- Ties two neighbouring legs of a robot's floor stand, level with their tops or at mid height. At each leg it meets the next rail at a right angle, edge to edge. The stand's top plate lies 1 mm above the legs and the upper rails.
- Legs: 60 mm square with corners rounded to 8 mm, upright, on 456 mm centres, so 396 mm between their faces. The rail meets both faces squarely and is welded all round.
- Worst load: 0.75 kN m of bending at each end, in the upright plane, when the robot's waist runs into its stop.
- Surroundings: glaze mist, daily hosing. The stand is painted after welding.
- Eight in each stand, 2,400 a year.

A hollow section gives bending strength for little weight, and a square one meets the legs with plain saw cuts. I take 60 × 60 × 5 mm tube in S235, as wide as the legs, so the sides come flush. There the rail's side walls face the legs' rounded corners and stand off them, by 0.6 mm at the wall's inside and 8 mm at its outside. On the stand's outside the weld has to fill that groove. On its inside the next rail's edge shuts the groove off, so the bead there runs down the corner between the two rails and does not reach the leg. Above and below, a plain fillet serves, except on top of the upper rails: the leg ends level with them, so that edge is bevelled through its 5 mm before welding, and the bead is ground flush to clear the top plate.

Its section modulus is about 17,300 mm³, so 0.75 kN m gives 43 MPa, far below the steel's 235 MPa yield. That leaves room for the welds, which are the weaker place. Those above and below carry the bending without help from the sides: 0.75 kN m over 55 mm is 13.6 kN, or 89 MPa in a throat of 3.5 mm along the 44 mm of flat, where about 200 MPa is allowed.

The length is the gap itself, 396 mm. Once both ends are welded the tube is closed, and hot air would blow through the last of the bead. One Ø6 hole at mid length, through one wall only, lets it out. That wall is turned down so that hosing does not fill the rail.

The part in CadQuery (millimetres):

```python
"""Stand rail. Its length runs along z, from one leg's face to the other's; -y is down on the stand."""

import cadquery as cq

TUBE, TUBE_WALL, TUBE_CORNER = 60, 5, 8
LEG_PITCH = 456
RAIL_LENGTH = LEG_PITCH - TUBE
VENT = 6


def tube_section(length):
    inside = TUBE - 2 * TUBE_WALL
    outer = cq.Workplane("XY").rect(TUBE, TUBE).extrude(length).edges("|Z").fillet(TUBE_CORNER)
    inner = cq.Workplane("XY").rect(inside, inside).extrude(length).edges("|Z").fillet(TUBE_CORNER - TUBE_WALL)
    return outer.cut(inner)


vent = (
    cq.Workplane("XZ", origin=(0, -TUBE / 2, RAIL_LENGTH / 2))
    .circle(VENT / 2)
    .extrude(-2 * TUBE_WALL)
)

result = tube_section(RAIL_LENGTH).cut(vent)
```
